The chest of a green desk robot is the front half of a body that is closed for good; two are made a year. From the middle of the bottom edge in the seam plane, the ABS rear half is 102 mm wide below, 63 above and 94 high. It brings 3.6 mm pegs, 4 long, at x ±45.5, z 4.5 and x ±37.6, z 47, and hooks 10 wide inside the side walls at z 16 and 61.5, which catch 4 mm past the seam. Through silicone pads it pushes a 24 mm ball at z 12 forward with 22 N, a 22 mm ball at z 86.1 with 15 N, and two more at x ±27.4, z 81 with 12 N each. All must turn smoothly, their stems leaving down, up and square to the sides. The lower stem is 14 mm thick and swings 9° to front and back and 4° sideways from the middle; the others are 8 mm thick and swing up to 25° at the top and 33° at the sides. Two flexible, ribbed tracks, 25 wide and centred at x ±41.5, run front to back 1.8 below the upright body, which must clear them at full lean to front or back; tilted sideways, it may press the top of one down, but must not pinch it. The chest shows a vent at top left, a dial 46.9 × 16.3 with its base at z 34, and four buttons 10.8 × 7, 12.3 apart, at z 27.3.

A ball pushed into a full cup touches wherever the print is high. I give each a narrow ring seat instead, about 30° in front of the seam plane, and keep the rest of the socket at least 0.3 mm off the ball. The seat stays clear of the seam, so the weld can't reach it.

The piece is ABS, printed with the chest on the bed. The seats then face up and need no support, and during assembly the balls lie in them by their own weight.

The panel is 2.4 thick. That leaves 1.2 behind the vent's eight blind slots, which are 1.5 × 13 and 1.2 deep. Recesses 0.4 deep, with 0.1 of play all round, place the dial and buttons without a jig. Four holes of 3.8 take the pegs. The ledges for the hooks sit 3.7 past the seam, so each hook has 0.3 of room to snap in even if printed undersides sag.

CAD program (build123d, mm):

```python
"""Torso front."""

from math import atan, degrees, radians, sqrt, tan
from build123d import *

WALL, FACE_WALL, CUP_WALL = 2, 2.4, 2
RIB, RIB_HEIGHT = 1.1, 4
PLAY = 0.2  # across a peg or key that is welded in
RUN = 0.4  # across a running fit
SPARE = 1  # under the end of a peg or key
LEAD_IN = 0.4
EDGE, SEAM = 0.5, 0.2
CORNER = 1
PEG_D, PEG_LENGTH, BOSS = 3.6, 4, 7.4
RECESS = 0.4  # locates the trim on the chest
HOOK_WIDTH, HOOK_REACH, HOOK_NOSE = 10, 4, 3  # the catch lies so far past the seam
BARB = 0.8  # on the hook and on its ledge; they overlap by this less PLAY
HOOK_ROOM = 0.3  # between barb and ledge with the seam shut, so that a hook snaps in though their printed undersides sag
TORSO_HOOK = 2.2
DRY = 3  # the weld, and any seat, end so far from where a ball crosses the seam
DRY_GAP, MOAT = 0.4, 1.5  # the back half falls short of the seam: its wall beside a mouth, and its cups
PAD_HEIGHT = 6
PAD_POCKET = (7.6, 12)  # it grips the pad one way, and lets it bulge the other
PAD_FOOT, PAD_STEP = 9.6, 1  # a low step at each end of its floor keeps the pad in the middle
WAIST_SQUEEZE, NECK_SQUEEZE, SHOULDER_SQUEEZE = 1.4, 1.2, 1  # about 22, 15 and 12 N, which hold 175, 110 and 90 N mm
SEAT_PROUD = 0.3  # the rest of a socket is so far off the ball
SEAT_AT, SEAT_HALF, SEAT_FOOT = 30, 3, 10  # degrees from the ball's equator, and to each side of that
WAIST_BALL_D = 24
WAIST_DEPTH = 12  # ball centre above the torso's bottom
WAIST_MOUTH = (15.9, 18)  # narrower across, so that the post stops the torso before it pinches a track
TORSO_BOTTOM, TORSO_TOP, TORSO_HEIGHT, TORSO_DEPTH = 102, 63, 94, 38
TORSO_SLANT = degrees(atan((TORSO_BOTTOM - TORSO_TOP) / 2 / TORSO_HEIGHT))
TORSO_PEGS = [(side * x, z) for side in (-1, 1) for x, z in ((45.5, 4.5), (37.6, TORSO_HEIGHT / 2))]
TORSO_HOOKS = (16, 61.5)  # heights on each side wall
RAMP = (1.4, 7)  # under chest and back, high and long: it clears the tracks at full lean, and leads their ribs in
VENT_AT, VENT_SLOTS, VENT_PITCH, VENT_SLOT, VENT_HEIGHT, VENT_DEPTH = (-15.4, 78.4), 8, 3, 1.5, 13, 1.2
VENT_FRAME, VENT_LINE = (26, 16.4), 0.5
GAUGE_Z = 34
GAUGE_WIDTH = 47.4
GAUGE_HEIGHT = 16.3
BUTTON_Z = 27.3
BUTTON_SIZE = (10.8, 7)
BUTTON_PITCH = 12.3
BUTTON_CORNER = 1.2
BUTTON_X = [(k - 1.5) * BUTTON_PITCH for k in range(4)]
BALL_D = 22
NECK_DEPTH = 7.9
NECK_MOUTH = 15.8
FACE_RIBS, RIB_PITCH = 6, 11  # only for a half that is printed face up, which this one is not
SHOULDER_X, SHOULDER_Z, SHOULDER_MOUTH = 27.4, 81, 18
ON_BED = (Align.CENTER, Align.CENTER, Align.MIN)
PAD_BEHIND, PAD_ABOVE = Rot(-90, 0, 90), Rot(180, 0, 0)  # in the torso a pocket lies along the wall beside it
TORSO_SOCKETS = [
    ((0, WAIST_DEPTH), 180, WAIST_BALL_D, WAIST_MOUTH, WAIST_SQUEEZE, PAD_BEHIND),
    ((0, TORSO_HEIGHT - NECK_DEPTH), 0, BALL_D, (NECK_MOUTH,) * 2, NECK_SQUEEZE, PAD_BEHIND),
    *[((side * SHOULDER_X, SHOULDER_Z), side * (90 - TORSO_SLANT), BALL_D, (SHOULDER_MOUTH,) * 2, SHOULDER_SQUEEZE, PAD_BEHIND) for side in (-1, 1)],
]


def trapezoid(bottom, top, height):
    """The outline of the torso or the head."""
    with BuildSketch() as outline:
        Polygon((-bottom / 2, 0), (bottom / 2, 0), (top / 2, height), (-top / 2, height), align=None)
        fillet(outline.vertices(), CORNER)
    return outline.sketch


def side_wall(bottom, slant, side, z):
    """On the side of the torso or the head, over the seam, with z outward."""
    return Pos(side * (bottom / 2 - z * tan(radians(slant))), 0, z) * Rot(0, side * (90 - slant), 0)


def socket(d, mouth, squeeze, pad_side):
    """The room for a ball whose rod leaves along z, with a pocket for its pad along pad_side's z and a ring seat opposite.
    Toward front and back it is a cone that prints unsupported."""
    r, free = d / 2, d / 2 + SEAT_PROUD
    knee = free * sqrt(0.5)
    with BuildPart() as room:
        Sphere(free)
        with BuildSketch(mode=Mode.PRIVATE) as roof:
            Polygon((0, knee), (knee, knee), (2 * knee - free, free), (0, free), align=None)
            mirror(about=Plane.XZ)
        with BuildPart(mode=Mode.SUBTRACT):
            with BuildSketch(Plane(pad_side * Rot(-90, 0, 0))):
                with BuildLine():
                    seat = CenterArc((0, 0), r, SEAT_AT - SEAT_HALF, 2 * SEAT_HALF)
                    foot = CenterArc((0, 0), free + SEAT_PROUD, SEAT_AT - SEAT_FOOT, 2 * SEAT_FOOT)
                    Line(seat @ 0, foot @ 0)
                    Line(seat @ 1, foot @ 1)
                make_face()
            revolve(axis=Axis(pad_side))
            Box(2 * d, 2 * DRY, 2 * d, mode=Mode.SUBTRACT)  # the seat never crosses the seam
        revolve(roof.sketch.faces(), Axis.Y)
        with Locations(pad_side):
            floor = r - squeeze + PAD_HEIGHT
            Box(*PAD_POCKET, floor - PAD_STEP, align=ON_BED)
            Box(PAD_POCKET[0], PAD_FOOT, floor, align=ON_BED)
        with BuildSketch():
            if mouth[0] == mouth[1]:
                Circle(mouth[0] / 2)
            else:
                Ellipse(mouth[0] / 2, mouth[1] / 2)
        extrude(amount=d)
    return room.part


def latch(hollow, thick, front):
    """Inside a side wall, with z outward: the back half's hook, which rises from its panel, or the front half's ledge."""
    face = -WALL - BARB - PLAY
    with BuildPart() as part:
        with BuildSketch(Plane.YZ):
            if front:
                ledge = HOOK_ROOM - HOOK_REACH
                Polygon((0, -WALL / 2), (ledge, -WALL / 2), (ledge, -WALL - BARB), (-HOOK_NOSE, -WALL - BARB), (0, -WALL), align=None)
            else:
                nose = -HOOK_REACH - HOOK_NOSE
                Polygon((-HOOK_REACH, face), (-HOOK_REACH, face + BARB), (-HOOK_REACH - LEAD_IN, face + BARB), (nose, face), (nose, face - thick),
                        (hollow - CORNER, face - thick), (hollow, face - thick - CORNER), (hollow, face), align=None)
        extrude(amount=HOOK_WIDTH / 2, both=True)
    return part.part


def half_shell(outline, depth, sockets, pegs, hooks, hook, front, face_up=False, ramp=None):
    """Half of the torso or head, with its seam at y = 0 and its bottom at z = 0. The front half lies toward -y."""
    way = Vector(0, -1 if front else 1, 0)
    size, hollow = outline.bounding_box().size, depth / 2 - (FACE_WALL if front else WALL)
    with BuildPart() as shell:
        extrude(Plane.XZ * outline, depth / 2, dir=way)
        chamfer(shell.faces().sort_by(Axis.Y)[0 if front else -1].edges(), EDGE)
        chamfer(shell.faces().sort_by(Axis.Y)[-1 if front else 0].edges(), SEAM)
        if ramp:
            with BuildSketch(Plane.YZ):
                Polygon((depth / 2 - ramp[1], 0), (depth / 2, 0), (depth / 2, ramp[0]), align=None)
                mirror(about=Plane.YZ)
            extrude(amount=size.X, both=True, mode=Mode.SUBTRACT)
        with BuildSketch(mode=Mode.PRIVATE) as cups:
            for at, _, d, *_ in sockets:
                with Locations(at):
                    RegularPolygon(d / 2 + CUP_WALL, 8, major_radius=False, rotation=22.5)
        with BuildSketch(Plane.XZ, mode=Mode.PRIVATE) as room:  # all but the wall, the cups and the bosses
            add(outline)
            inside = offset(amount=-WALL)
            add(cups.sketch, mode=Mode.SUBTRACT)
            with Locations(*pegs):
                Rectangle(BOSS, BOSS, mode=Mode.SUBTRACT)
            if face_up:
                with Locations((0, size.Y / 2)), GridLocations(RIB_PITCH, 0, FACE_RIBS, 1):
                    Rectangle(RIB, size.Y, mode=Mode.SUBTRACT)
        extrude([face for face in room.sketch.faces() if face.area > 2 * BOSS**2], hollow, dir=way, mode=Mode.SUBTRACT)
        if not face_up:
            with BuildSketch(Plane.XZ.offset(-way.Y * hollow)):  # a low cross stiffens the panel
                with Locations((0, size.Y / 2)):
                    Rectangle(RIB, size.Y)
                    Rectangle(size.X, RIB)
                add(inside, mode=Mode.INTERSECT)
            extrude(amount=RIB_HEIGHT, dir=-way)
        with Locations(Plane.XZ), Locations(*pegs):
            if front:
                Cylinder((PEG_D + PLAY) / 2, PEG_LENGTH + SPARE, align=ON_BED, mode=Mode.SUBTRACT)
                Cone((PEG_D + PLAY) / 2 + LEAD_IN, (PEG_D + PLAY) / 2, LEAD_IN, align=ON_BED, mode=Mode.SUBTRACT)
            else:
                Cylinder(PEG_D / 2, PEG_LENGTH, align=ON_BED)
        if not front:
            chamfer(shell.edges().group_by(Axis.Y)[0], LEAD_IN)
            with BuildSketch(Plane.XZ):  # acetone wicks along the tight land only, and stops at these steps
                add(inside)
                with Locations(*pegs):
                    Rectangle(BOSS, BOSS, mode=Mode.SUBTRACT)
            extrude(amount=-MOAT, mode=Mode.SUBTRACT)
            with BuildSketch(Plane.XZ):
                for at, _, d, *_ in sockets:
                    with Locations(at):
                        Circle(d / 2 + SEAT_PROUD + DRY)
            extrude(amount=-DRY_GAP, mode=Mode.SUBTRACT)
        for (x, z), angle, d, mouth, squeeze, pad_side in sockets:
            if pad_side is PAD_ABOVE:  # this pad's pocket lies wholly in the back half, and enters the front one dry
                play = RUN if front else 0
                low, high = z + d / 2 + SEAT_PROUD - play, z + d / 2 - squeeze + PAD_HEIGHT + CUP_WALL + play
                eaves = -PAD_POCKET[1] / 2 - SPARE - play
                with BuildSketch(Plane.YZ.offset(x)):
                    Polygon((hollow, low), (hollow, high), (eaves, high), (eaves - (high - low) / 2, (low + high) / 2), (eaves, low), align=None)
                extrude(amount=PAD_POCKET[0] / 2 + CUP_WALL + play, both=True, mode=Mode.SUBTRACT if front else Mode.ADD)
            add(Pos(x, 0, z) * Rot(0, angle, 0) * socket(d, mouth, squeeze, pad_side), mode=Mode.SUBTRACT)
        with Locations(*hooks):
            add(latch(hollow, hook, front))
    return shell.part


def torso_half(front):
    hooks = [side_wall(TORSO_BOTTOM, TORSO_SLANT, side, z) for side in (-1, 1) for z in TORSO_HOOKS]
    return half_shell(trapezoid(TORSO_BOTTOM, TORSO_TOP, TORSO_HEIGHT), TORSO_DEPTH, TORSO_SOCKETS, TORSO_PEGS, hooks, TORSO_HOOK, front, ramp=RAMP)


def gauge_outline():
    with BuildSketch() as outline:
        with BuildLine():
            arc = ThreePointArc((GAUGE_WIDTH / 2, 0), (0, GAUGE_HEIGHT), (-GAUGE_WIDTH / 2, 0))
            Line(arc @ 1, arc @ 0)
        make_face()
        fillet(outline.vertices(), EDGE)
    return outline.sketch


chest = Plane.XZ.offset(TORSO_DEPTH / 2)
with BuildPart() as torso:
    add(torso_half(front=True))
    with BuildSketch(chest):
        with Locations(VENT_AT), GridLocations(VENT_PITCH, 0, VENT_SLOTS, 1):
            RectangleRounded(VENT_SLOT, VENT_HEIGHT, EDGE)
    extrude(amount=-VENT_DEPTH, mode=Mode.SUBTRACT)
    with BuildSketch(chest):
        with Locations(VENT_AT):
            Rectangle(*VENT_FRAME)
            with Locations((-VENT_LINE, 0)):  # the fine line round it is open on the left
                Rectangle(VENT_FRAME[0], VENT_FRAME[1] - 2 * VENT_LINE, mode=Mode.SUBTRACT)
    extrude(amount=-RECESS, mode=Mode.SUBTRACT)
    with BuildSketch(chest):  # seats for the gauge and the buttons
        with Locations((0, GAUGE_Z)):
            add(gauge_outline())
        with Locations(*[(x, BUTTON_Z) for x in BUTTON_X]):
            RectangleRounded(*BUTTON_SIZE, BUTTON_CORNER)
        offset(amount=PLAY / 2)
    extrude(amount=-RECESS, mode=Mode.SUBTRACT)

result = torso.part
```
